Wanted: a swinging blade for a rough-grass cutter. Four hang under a disc that turns clockwise, seen from above, at 3,000 rpm.

- Each swings on a journal of 13 mm diameter and 3.5 mm length, 148 mm from the shaft's axis, between the disc's underside and a 20 mm flange.
- The disc's radius is 165 mm.
- The cutter must sweep at least 400 mm. Housing walls stand 225.5 mm from the axis; keep 15 mm clear.
- When it meets a stone, the blade must be able to fold back under the disc. Screw heads reach 32.3 mm from the axis there.
- It must stay on its journal at full speed, and all four must balance.
- It is ground again when blunt and replaced when nicked. 400 a year, plus spares.

A blade that is sharpened and thrown away should be a plain flat strip. This one is laser cut from 3.04 mm C45, hardened to 45 HRC, then ground. Laser cutting keeps the four alike for balance.

It is 30 mm wide and reaches 56 mm from its pivot, so its corners sweep a 410 mm circle, 20 mm clear of the walls. Folded back, it comes no nearer to the shaft than 90 mm, well outside the screw heads.

The 13.3 mm hole has 0.3 mm of play on the journal, and the thickness leaves 0.46 mm endwise, so it swings freely with some dirt in it. The blade weighs about 41 g, with its centre 172 mm from the axis: 0.041 x 0.172 x 314² = 695 N. The metal beside the hole, some 41 mm², carries that at 17 MPa.

One long edge is ground to 25 degrees from above, which puts the cutting edge at the bottom, on the leading side.

The part in OpenSCAD (millimetres):

```openscad
// Blade.

$fn = 96;

T_SHEET = 3.04;
CUT_D = 410;
BLADE_W = 30;
BLADE_BEVEL = 25;
BLADE_PLAY = 0.3;
PIVOT_R = 148;
PIVOT_D = 13;

eps = 0.01;

// Its pivot is the origin.
module blade_blank() {
    difference() {
        union() {
            circle(d = BLADE_W);
            translate([0, -BLADE_W / 2])
                square([sqrt(pow(CUT_D, 2) - pow(BLADE_W, 2)) / 2 - PIVOT_R, BLADE_W]);
        }
        circle(d = PIVOT_D + BLADE_PLAY);
    }
}

// Flies out as the cutter turns, and swings back under the disc from a stone.
// The cutter turns clockwise from above, so the leading edge, which is ground, lies on -y.
module blade() {
    w = BLADE_W / 2;
    run = eps / tan(BLADE_BEVEL);
    difference() {
        linear_extrude(T_SHEET) blade_blank();
        rotate([90, 0, 90])
            linear_extrude(2 * CUT_D, center = true)
                polygon([
                    [-w - run, -eps],
                    [T_SHEET / tan(BLADE_BEVEL) - w + run, T_SHEET + eps],
                    [-w - run, T_SHEET + eps]
                ]);
    }
}

blade();
```
